- Joins the hand lever of a toy loader to its bucket carrier, and should look like two hydraulic cylinders, one over each boom arm.
- Datum: the lever's joint, on the centreline. Millimetres; both sides alike.
- Lever: studs pointing outward. A neck 3.5 across flats runs from 21.75 to 24 out, then 4.75 round to 29.7. For assembly the lever can turn 42 degrees beyond its range, where the flats line up with the entry.
- Carrier: joint 82.3 from the datum; 4.25 mm studs pointing outward, from 24.35 to 28.2 out.
- Boom arms lie behind it, 20.1 to 36.9 out. At full dump the backs of its rods land on the arms' tips, about 10 mm above the carrier's joint, and stop the dump.
- Load: from 15 N at the child's hand, a push of about 30 N in all at full dump, and more before it.
- Both sides must move as one.
- 100,000 a year; wet sand.

Both cylinders are one ABS moulding, joined by a flat tie near the lower end, so a push on the lever reaches both sides of the carrier together. Each dummy cylinder is 9 mm across with a 5 mm rod below. Cylinders, rods and tie are hollowed from behind, to a wall of about 1.8 mm in the cylinders, which keeps the thick shapes from sinking.

At the top, each cap has a 5 mm seat, open behind, with two lips 3.75 mm apart. The lever's necks slip between them at the entry angle and are trapped when it turns back.

The lower joint takes the push in a closed eye, so it cannot spread open under load. A slide pulls its 4.5 mm hole. A groove on the inner face leads the carrier's stud in and ends in a 0.7 mm barb, and the slim rods bend sideways to let it pass. The eye is set 3.5 mm in front of the cylinder's axis.

CAD program (FreeCAD, mm):

```python
"""Tilt link. x runs up it and z points to the front; the rocker is the hand lever."""

import FreeCAD as App
import Part
from FreeCAD import Vector
from math import cos, dist, radians, sin, tan


def polar(r, angle, at=(0, 0)):
    return at[0] + r * cos(radians(angle)), at[1] + r * sin(radians(angle))


def plus(a, b):
    return a[0] + b[0], a[1] + b[1]


WALL, DRAFT, PLAY = 2, 0.6, 0.25
HUB_BORE = 4.5
CAP_BORE = 5
ROCKER_AT = (-129.5, 79.5)
CARRIER_AT = (-167.5, 15.3)
ROCKER_ANGLE, ROCKER_CRANK, CARRIER_CRANK = 48, 16, polar(11, 98)  # the rocker lies past centre, and locks the loaded bucket
LINK_AT, LINK_END = polar(ROCKER_CRANK, ROCKER_ANGLE, ROCKER_AT), plus(CARRIER_AT, CARRIER_CRANK)
ARM_Y = 31.5
FLAT_MOULD = [(-100, 0), (50, 0)]
BOX_Y = 8.75
CRANK_Y = (BOX_Y, 21.75)
CAP_STUD = 29.7
CAP_FLATS = 3.5
CAP_LIPS = (CRANK_Y[1] + PLAY, 23.75)
RAM_Y, RAM_D, RAM_ROD, RAM_BACK, RAM_PIPE = 27.3, 9, 5, -3.6, 2.2
CAP_D, CAP_Y, CAP_END, GLAND_D, GLAND, TIE_H = 9.6, (23.6, 32.4), -5, 9.8, (-65.5, -59), 5.6
LINK_CRANKED, LINK_EYE_D, LINK_EYE_Y, LINK_BARB = 3.5, 9.2, (24.6, 30.8), 0.7
LINK_EYE = -(dist(LINK_AT, LINK_END) ** 2 - LINK_CRANKED**2) ** 0.5, LINK_CRANKED
LINK_MOULD = [plus(LINK_EYE, (-8, 0)), plus(LINK_EYE, (4.8, 0)), (LINK_EYE[0] + 6.4, 0), (10, 0)]
CARRIER_LUG = (21.6, LINK_EYE_Y[0] - PLAY)
CARRIER_STUD = 28.2


def prism(points, along):
    return Part.Face(Part.makePolygon(points + points[:1])).extrude(along)


def joined(blocks):
    if len(blocks) == 1:
        return blocks[0]
    return blocks[0].multiFuse(blocks[1:]).removeSplitter()


def pad(y0, y1, corners=(), rounds=()):
    """A side view, of corners joined with circles (centre, diameter), extruded on the near side from y0 to y1."""
    blocks = []
    if corners:
        blocks.append(prism([Vector(x, -y0, z) for x, z in corners], Vector(0, y0 - y1, 0)))
    for (x, z), d in rounds:
        blocks.append(Part.makeCylinder(d / 2, y1 - y0, Vector(x, -y0, z), Vector(0, -1, 0)))
    return joined(blocks)


def drafted(y0, y1, mould):
    """The room between y0 and y1, whose faces lean together by the draft on both sides of the parting line."""
    reach = min(40 * (y1 - y0), 90)
    lean = reach * tan(radians(DRAFT))
    section = [(0, y0), (reach, y0 + lean), (reach, y1 - lean), (0, y1), (-reach, y1 - lean), (-reach, y0 + lean)]
    rooms = []
    for (xa, za), (xb, zb) in zip(mould, mould[1:]):
        rooms.append(prism([Vector(xa, -y, za + h) for h, y in section], Vector(xb - xa, 0, zb - za)))
    return joined(rooms)


def wall(y0, y1, mould, corners=(), rounds=()):
    """A pad with draft on its faces."""
    return pad(y0 - 1, y1 + 1, corners, rounds).common(drafted(y0, y1, mould)).removeSplitter()


def pocket(x0, x1, y0, y1, floor, rim):
    """A cored recess in plan view, from its floor out to rim, with 1 degree of draft; the plan is its size at z = 0."""
    slope = tan(radians(1)) * (1 if rim > floor else -1)
    low, high = min(floor, rim), max(floor, rim)
    a, b = low * slope, high * slope
    # The wedge tapers along its y, which is then turned up to z
    wedge = Part.makeWedge(x0 - a, low, -y1 - a, -y1 - b, x0 - b, x1 + a, high, -y0 + a, -y0 + b, x1 + b)
    return wedge.rotated(Vector(0, 0, 0), Vector(1, 0, 0), 90)


def hub_window(y0, y1):
    return drafted(y0, y1, [(-10, 8), (10, 8)])


def throat(bore, gap):
    """How far behind the middle of a bore its lips lie, if they stand gap apart."""
    return -((bore**2 - gap**2) ** 0.5) / 2


def clip_cores(bore, gap, flare, ends, window):
    """A bearing that is open behind: a seat between the ends, and under the window two lips, whose mouth widens from gap to flare."""
    r, neck, hole = bore / 2, throat(bore, gap), [((0, 0), bore)]
    seat = pad(*ends, [(-r, 0), (-r - 0.2, -5), (r + 0.2, -5), (r, 0)], hole)
    side = [(r + 0.2, 5), (r, 0), (gap / 2, neck), (flare / 2, -5)]
    keyhole = pad(*window, side + [(-x, z) for x, z in side[::-1]], hole)
    return seat.cut(hub_window(*window)), keyhole.common(hub_window(*window))


CAP_CLIP = CAP_BORE, CAP_FLATS + PLAY, CAP_FLATS + 0.5, (CAP_LIPS[0], CAP_STUD + 0.3), (CAP_LIPS[0] - 1, CAP_LIPS[1])


def ram(d, x0, x1, core=False):
    """A length of dummy cylinder, round in front and flat behind; or the core that hollows it."""
    back = RAM_BACK - 2 * core
    foot = d / 2 + back * tan(radians(-1 if core else 1))
    right, top, left, left_foot, right_foot = [
        Vector(x0 - 1, -RAM_Y + h, z) for h, z in ((d / 2, 0), (0, d / 2), (-d / 2, 0), (-foot, back), (foot, back))
    ]
    front = Part.Arc(right, top, left).toShape()
    rear = Part.makePolygon([left, left_foot, right_foot, right])
    length = Part.Face(Part.Wire([front] + rear.Edges)).extrude(Vector(x1 - x0 + 2, 0, 0))
    plan = x0, x1, -40, 0
    if core:
        return length.common(pocket(*plan, 7, -7))
    return length.common(joined([pocket(*plan, 7, 0), pocket(*plan, -7, 0)]))


end, y, r = LINK_EYE[0], -RAM_Y, CAP_D / 2
cap = [(CAP_END + 0.1, -r), (0, -r), (0, r), (CAP_END + 0.1, r), (CAP_END, 0)]
eye = LINK_EYE_D / 2
crank = [polar(eye - 0.1, 240, LINK_EYE), (end + 5, RAM_BACK), (end + 7.3, RAM_BACK), (end + 7.4, 0), (end + 7.3, 3.7),
         polar(eye - 0.1, 55, LINK_EYE)]
floor = CARRIER_STUD - LINK_BARB

# Dummy cylinder with its cap, gland, collar, rod and pipe
link = wall(*CAP_Y, FLAT_MOULD, cap, [((0, 0), CAP_D)])
rim_edges = []
for e in link.Edges:
    c = e.CenterOfMass
    if c.y < 0.2 - CAP_Y[1] and c.x > -4 and abs(c.z) > 1:
        rim_edges.append(e)
link = link.makeFillet(0.9, rim_edges)
link = link.fuse(ram(GLAND_D, *GLAND)).fuse(ram(GLAND_D, CAP_END - 1.5, CAP_END + 0.3))
for d, x0, x1 in ((RAM_D, GLAND[1] - 1, CAP_END + 0.5), (RAM_ROD, end + 5.5, GLAND[0] + 1)):
    pipe = Part.makeCylinder(RAM_PIPE / 2, x1 - x0, Vector(x0, y, d / 2), Vector(1, 0, 0))
    link = link.fuse(ram(d, x0, x1)).fuse(pipe)

# Tie between the glands, with edge ribs and a bolt head
link = link.fuse(pocket(GLAND[0] + 0.3, GLAND[1] - 0.3, y - 0.6, 1, TIE_H, 0))
link = link.cut(pocket(GLAND[0] + 1.4, GLAND[1] - 1.4, y + 4.3, 2, TIE_H - 0.5, 8))
link = link.fuse(Part.makeCylinder(1.4, 1.2, Vector(sum(GLAND) / 2, y + 2.1, TIE_H)))

# The cap's seat for the rocker's stud is open behind, square to the load, with two lips beside it
link = link.fuse(wall(CAP_LIPS[0], CAP_Y[0] + 1, FLAT_MOULD, rounds=[((0, 0), CAP_D - 0.6)]))
for core in clip_cores(*CAP_CLIP):
    link = link.cut(core)

# Cranked end with the eye and its groove; just above it, the rod's back meets the arm's tip at full tilt
link = link.fuse(wall(*LINK_EYE_Y, LINK_MOULD, crank, [(LINK_EYE, LINK_EYE_D)]))
link = link.cut(pad(CARRIER_LUG[1], ARM_Y, rounds=[(LINK_EYE, HUB_BORE)]))
half = HUB_BORE / 2 - 0.05
groove = [(-floor, 0), (-floor, HUB_BORE / 2), (-CARRIER_STUD - 0.2, eye + 0.1), (-CARRIER_LUG[1], eye + 0.1),
          (-CARRIER_LUG[1], 0)]
link = link.cut(prism([Vector(end - half, h, LINK_CRANKED + z) for h, z in groove], Vector(2 * half, 0, 0)))

# All is cored from behind
link = link.cut(ram(RAM_D - 3.6, GLAND[0] + WALL, CAP_END + 0.4, core=True))
link = link.cut(pocket(end + 4.2, GLAND[0], y - 0.7, y + 0.7, 1.2, -6))
link = link.cut(pocket(GLAND[0] + 1.8, GLAND[1] - 1.8, y + GLAND_D / 2, 2, TIE_H - WALL, -1))

link = link.cut(Part.makeBox(200, 20, 40, Vector(-100, 0, -20)))
result = link.fuse(link.mirror(Vector(0, 0, 0), Vector(0, 1, 0))).removeSplitter()
Part.show(result)
```
